Design the plunger of a hand pump that works at up to 650 bar.

It slides in a reamed 11 mm bore, 52 mm deep from the flat face of the barrel. A lever drives it through a 10 mm pin. The lever's pivot is 26 mm out from that face and 24.5 mm below the bore's axis. The pin is 26 mm from the pivot and swings 27° to each side of upright, so the stroke is 23.6 mm. The plunger itself must stop the lever at the inner end, with the pin 14.2 mm from the barrel's face.

The lever is forked round the plunger, with a 16 mm slot. The slot's floor lies 13.3 mm beyond the pin's centre. It is parallel to the barrel's face at the inner end and turns with the lever. Oil pushes back with 6.2 kN; on the outward stroke there is only light suction.

The pin travels on an arc but the plunger runs straight, so the pin needs freedom across the bore. It rises and falls by 2.8 mm, and a cross slot 14 mm long and 10.2 mm wide allows 3.8 mm.

The slot sits in a 22 mm head, milled to 13 mm thick for the fork. Its centre is 14.2 mm from the head's shoulder, so the shoulder meets the barrel just as the lever reaches its inner end. The head's outer edge has a 3 mm chamfer; a square corner would strike the turning floor of the fork in mid-swing.

The shank is 50 mm long, so 26 mm stays in the bore at full stroke. Near its end a groove takes an 8 x 1.8 mm O-ring and a back-up ring against extrusion.

The push comes up to 1.5 mm off the axis, and the pin's friction in the slot, about a tenth of the push, acts 11 mm from the far end of the 10 mm grinding relief and can bend it the same way. Together they load the relief to about 243 MPa; tempered 42CrMo4 yields at 650 MPa. 42CrMo4 is turned, hardened and ground for the running surface.

The part in build123d (millimetres):

```python
"""Plunger, drawn along z: the origin is on its axis at the head's shoulder, the head lies toward +z, and x runs up and down in the pump.

BARREL_FACE and PIVOT_X are measured along the bore from the pump's own origin; only their difference counts here.
"""

from math import radians, sin
from build123d import *

BARREL_FACE = 51
PIVOT_X = 77
SWING = 54
CRANK = 26
PLUNGER_D, PLUNGER_L, PLUNGER_HEAD_D, PLUNGER_HEAD_L, PLUNGER_HEAD_W = 11, 50, 22, 23, 13
PLUNGER_ROOT = 8
PLUNGER_SEAL_W = 4
PLUNGER_LAND = 3
CRANK_X = -CRANK * sin(radians(SWING / 2))
PLUNGER_GROUND = PLUNGER_D - 0.04
YOKE_AT, YOKE_W, YOKE_L = PIVOT_X + CRANK_X - BARREL_FACE, 10.2, 14
UP = (Align.CENTER, Align.CENTER, Align.MIN)
SIDES = (-1, 1)


def turned(*points):
    """A solid of revolution about z from (diameter, z) points."""
    with BuildPart() as solid:
        with BuildSketch(Plane.XZ):
            outline = [(0, points[0][1]), *[(d / 2, z) for d, z in points if d], (0, points[-1][1])]
            with BuildLine():
                Polyline(outline, close=True)
            make_face()
        revolve(axis=Axis.Z)
    return solid.part


def ring(outside, inside, height, z=0):
    with BuildPart() as solid:
        with BuildSketch(Plane.XY.offset(z)):
            Circle(outside / 2)
            Circle(inside / 2, mode=Mode.SUBTRACT)
        extrude(amount=height)
    return solid.part


def plunger_blank():
    shank, head = PLUNGER_GROUND, PLUNGER_HEAD_D
    with BuildPart() as plunger:
        add(turned((shank - 1, -PLUNGER_L), (shank, 1 - PLUNGER_L), (shank, 0), (head, 0), (head, PLUNGER_HEAD_L - 3), (head - 6, PLUNGER_HEAD_L)))
        add(ring(PLUNGER_D, PLUNGER_ROOT, PLUNGER_SEAL_W, PLUNGER_LAND - PLUNGER_L), mode=Mode.SUBTRACT)
        add(ring(PLUNGER_D, PLUNGER_D - 1, 2, -2), mode=Mode.SUBTRACT)  # grinding relief
    return plunger.part


head = PLUNGER_HEAD_D
with BuildPart() as plunger:
    add(plunger_blank())
    with Locations([(0, s * (PLUNGER_HEAD_W + head) / 2) for s in SIDES]):
        Box(head, head, PLUNGER_HEAD_L, align=UP, mode=Mode.SUBTRACT)
    with BuildSketch(Plane.XZ):  # the drive pin rises and falls in this slot
        with Locations((0, YOKE_AT)):
            SlotOverall(YOKE_L, YOKE_W)
    extrude(amount=head, both=True, mode=Mode.SUBTRACT)

result = plunger.part
```
